- Front half of the upright housing for a pet feeder's camera, boards and speaker.
- Datum: the camera's axis, z toward the cat, y up. The rear half meets it at z = 0; the column stands on a flange at y = −53.5 mm, 32.5 mm in radius.
- A round camera face, 63.8 mm across, closes the front from z = 32 mm. It is screwed on at (±24.5, 0), with a lamp board between at z = 33.3 mm. The board's socket, 13.3 × 4.3 mm, faces back at (0, −21) and takes its plug from behind.
- Camera: 32 mm board, front at z = 17.2 mm, holes on a 28 mm square, lens 14 mm across.
- Processor board: front at z = 4.2 mm, holes at (±22, ±11).
- Speaker: 24 × 16 mm, firing forward at y = −41 mm, with a 1 mm gasket.
- Screws from the flange's lugs at (±20, −44), z = 1.8 mm, and from the rear half at (0, 27.5).
- The owner twists the unit out by this head: 2 N m about the column.
- 30,000 a year.

All the insides face along the camera's axis, so I draw the moulding that way too. Screw bosses, speaker seat and sound holes then come out without a slide. ABS with 2 mm walls is stiff enough for a hand's twist: 2 N m over lugs 40 mm apart is 50 N at each screw.

The column is a half cylinder of 31 mm radius. It runs into a round head of 32.5 mm radius, closed by a 2 mm bulkhead at z = 30 to 32. From the bulkhead, bosses reach back to each board's level, so everything is screwed in from the open rear. A 20 mm hole passes the lens and a slot passes the lamp board's plug. Low arcs on the front centre the camera face.

The speaker drops into a pocket of 24.4 × 16.4 mm with its seat at z = 24.5. In front of it, 21 holes of 1.3 mm in three columns give 28 mm² of open area. Thick bosses are cored from the front, so that they don't sink.

The model, in FreeCAD:

```python
"""Head front."""

import FreeCAD as App
import Part
from FreeCAD import Vector
from math import cos, radians, sin, tan


def polar(radius, angle):
    return radius * cos(radians(angle)), radius * sin(radians(angle))


WALL = 2.0
DRAFT = 1.0
FINE_DRAFT = 0.6  # ribs, bosses and bores
LARGE, SMALL = 2.9, 2.2  # thread-forming screws for housings and for boards
PILOT = {LARGE: 2.3, SMALL: 1.75}
CLEAR = {LARGE: 3.2, SMALL: 2.5}
BOSS = {LARGE: 6.4, SMALL: 4.8}
CAMERA_Z = 88
DRUM_Z = -36
SPIGOT_TOP = 68.5
BOARD_T = 1.2
HEAD_R, COLUMN_R, NECK_T = 32.5, 31, 2
HEAD_Z = CAMERA_Z - DRUM_Z
COLUMN_FOOT = SPIGOT_TOP + NECK_T - HEAD_Z
FACE_R = 31.9
FACE_SEAM = 32
GRILLE_Y, GRILLE, GRILLE_PITCH, GRILLE_D = -41, (3, 7), 1.9, 1.3
GRILLE_HOLES = [(GRILLE_PITCH * (i - (GRILLE[0] - 1) / 2), GRILLE_Y + GRILLE_PITCH * (j - (GRILLE[1] - 1) / 2)) for i in range(GRILLE[0]) for j in range(GRILLE[1])]
SPEAKER = (24, 16, 4)
SPEAKER_SEAT = 24.5
LAMP_BOARD_Z = 33.3
FACE_SCREWS = ((-24.5, 0), (24.5, 0))
CAMERA_BOARD_Z = 16
CAMERA_PITCH = 28
LENS_D = 14
CAMERA_HOLES = [(x * CAMERA_PITCH / 2, y * CAMERA_PITCH / 2) for x, y in ((-1, 1), (1, -1), (1, 1), (-1, -1))]
MAIN_BOARD_Z = 4.2
MAIN_SCREWS = [(x * 22, y * 11) for y in (1, -1) for x in (-1, 1)]
CROWN_SCREW, NECK_LUGS, NECK_LUG_T = (0, 27.5), ((-20, -44), (20, -44)), 3.6
LAMP_SOCKETS = {"lamps": (8, (0, -21), 0, -1)}


def slope(length, angle=DRAFT):
    return abs(length) * tan(radians(angle))


def peg(d, z0, z1, at=((0, 0),), draft=FINE_DRAFT):
    """Round features, d across at z0, that narrow by their draft toward z1."""
    radii = (d / 2, d / 2 - slope(z1 - z0, draft))
    if draft:
        solid = Part.makeCone(*radii[::1 if z1 > z0 else -1], abs(z1 - z0))
    else:
        solid = Part.makeCylinder(d / 2, abs(z1 - z0))
    # Seams face +y, where the crown boss runs into the wall
    solid.rotate(Vector(0, 0, 0), Vector(0, 0, 1), 90)
    return [solid.translated(Vector(x, y, min(z0, z1))) for x, y in at]


def hole(d, z0, z1, at=((0, 0),), draft=0, lead=0):
    """Holes from a mouth at z0 to z1, with a lead-in chamfer."""
    tools = peg(d, z0, z1, at, draft)
    if lead:
        tools += peg(d + 2 * lead, z0, z0 + (lead + 0.1) * (1 if z1 > z0 else -1), at, 45)
    return tools


def pilots(screw, mouth, floor, at):
    """Pilot holes for thread-forming screws; the deep ones taper about their size."""
    draft = FINE_DRAFT * (abs(floor - mouth) > 9)
    return hole(PILOT[screw] + slope(floor - mouth, draft), mouth, floor, at, draft, 0.3)


def oblong(width, height, radius, at, z):
    """A rectangular wire with round corners, centred on at."""
    arcs = []
    for x, y, start in ((-1, -1, 180), (1, -1, 270), (1, 1, 0), (-1, 1, 90)):
        centre = Vector(at[0] + x * (width / 2 - radius), at[1] + y * (height / 2 - radius), z)
        arcs.append([centre + Vector(*polar(radius, start + turn), 0) for turn in (0, 45, 90)])
    edges = []
    for arc, following in zip(arcs, arcs[1:] + arcs[:1]):
        edges.append(Part.Arc(*arc).toShape())
        edges.append(Part.makeLine(arc[2], following[0]))
    return Part.Wire(edges)


def prism(width, height, radius, at, z0, z1, draft=0):
    """An oblong block from z0 up to z1; it narrows by its draft on the way."""
    flat = oblong(width, height, radius, at, z0)
    if not draft:
        return Part.Face(flat).extrude(Vector(0, 0, z1 - z0))
    lean = slope(z1 - z0, draft)
    end = oblong(width - 2 * lean, height - 2 * lean, radius - lean, at, z1)
    return Part.makeLoft([flat, end], True, True)


def band(r0, r1, z0, z1, start=0, span=360, draft=0):
    """A ring or a sector of one, which thins by its draft from z0 to z1."""
    lean = slope(z1 - z0, draft)
    corners = ((r0, z0), (r1, z0), (r1 - lean, z1), (r0 + lean, z1), (r0, z0))
    flat = Part.Face(Part.makePolygon([Vector(r, 0, z) for r, z in corners]))
    ring = flat.revolve(Vector(0, 0, 0), Vector(0, 0, 1), span)
    return ring.rotated(Vector(0, 0, 0), Vector(0, 0, 1), start)


def head_body(inset=0):
    """The front half of column and head, less inset."""
    r = COLUMN_R - inset
    arch = Part.Wire([
        Part.Arc(Vector(r, 0, 0), Vector(0, 0, r), Vector(-r, 0, 0)).toShape(),
        Part.makeLine(Vector(-r, 0, 0), Vector(r, 0, 0)),
    ])
    column = Part.Face(arch).extrude(Vector(0, COLUMN_FOOT - 2, 0))
    head = peg(2 * (HEAD_R - inset), 0, FACE_SEAM - inset, draft=DRAFT)[0]
    body = head.fuse(column).removeSplitter()
    if not inset:
        foot = Part.makeBox(80, 10, 60, Vector(-40, COLUMN_FOOT - 10, -10))
        foot.rotate(Vector(0, COLUMN_FOOT, 0), Vector(1, 0, 0), -FINE_DRAFT)
        body = body.cut(foot)
    return body


bulkhead, lug, camera = FACE_SEAM - WALL, NECK_LUG_T / 2, CAMERA_BOARD_Z + BOARD_T
speaker_at = (0, GRILLE_Y)

bosses = peg(BOSS[LARGE], lug, COLUMN_R, NECK_LUGS, -FINE_DRAFT)
bosses += peg(BOSS[LARGE] + 0.6, 0, bulkhead + 1, [CROWN_SCREW], -FINE_DRAFT)
bosses += peg(BOSS[LARGE], MAIN_BOARD_Z, bulkhead + 1, MAIN_SCREWS, -FINE_DRAFT)
bosses += peg(BOSS[SMALL] - 0.4, camera, bulkhead + 1, CAMERA_HOLES, -FINE_DRAFT)
inside = prism(SPEAKER[0] + 2.8, SPEAKER[1] + 2.8, 2, speaker_at, SPEAKER_SEAT - 3, COLUMN_R, -FINE_DRAFT)
inside = inside.cut(prism(SPEAKER[0] + 0.4, SPEAKER[1] + 0.4, 1, speaker_at, SPEAKER_SEAT - 3, SPEAKER_SEAT))
inside = inside.cut(prism(SPEAKER[0] - 3, SPEAKER[1] - 2.4, 1, speaker_at, SPEAKER_SEAT, COLUMN_R, FINE_DRAFT))
inside = inside.multiFuse(bosses).common(head_body(WALL / 4))

front = head_body().cut(head_body(WALL))
front = front.fuse(inside).removeSplitter()
front = front.cut(hole(GRILLE_D, COLUMN_R + 0.5, SPEAKER_SEAT, GRILLE_HOLES))

# Seats, cores and pilot holes
seats = [band(FACE_R - WALL - 1.3, FACE_R - WALL - 0.15, FACE_SEAM, LAMP_BOARD_Z, angle + 12, 66, 3) for angle in (0, 90, 180, 270)]
seats += peg(5.4, FACE_SEAM, LAMP_BOARD_Z, FACE_SCREWS)
front = front.multiFuse(seats).removeSplitter()
front = front.cut(hole(CLEAR[SMALL], bulkhead, LAMP_BOARD_Z, FACE_SCREWS))
front = front.cut(hole(LENS_D + 6, bulkhead, FACE_SEAM))
front = front.cut(prism(17.5, 8, 1, LAMP_SOCKETS["lamps"][1], bulkhead, FACE_SEAM))
front = front.cut(hole(4, FACE_SEAM, 12.5, [*MAIN_SCREWS, CROWN_SCREW], FINE_DRAFT))
front = front.cut(pilots(SMALL, MAIN_BOARD_Z, 11, MAIN_SCREWS))
front = front.cut(pilots(SMALL, camera, bulkhead, CAMERA_HOLES))
front = front.cut(pilots(LARGE, 0, 11, [CROWN_SCREW]))
front = front.cut(pilots(LARGE, lug, 19, NECK_LUGS))

result = front
Part.show(result)
```
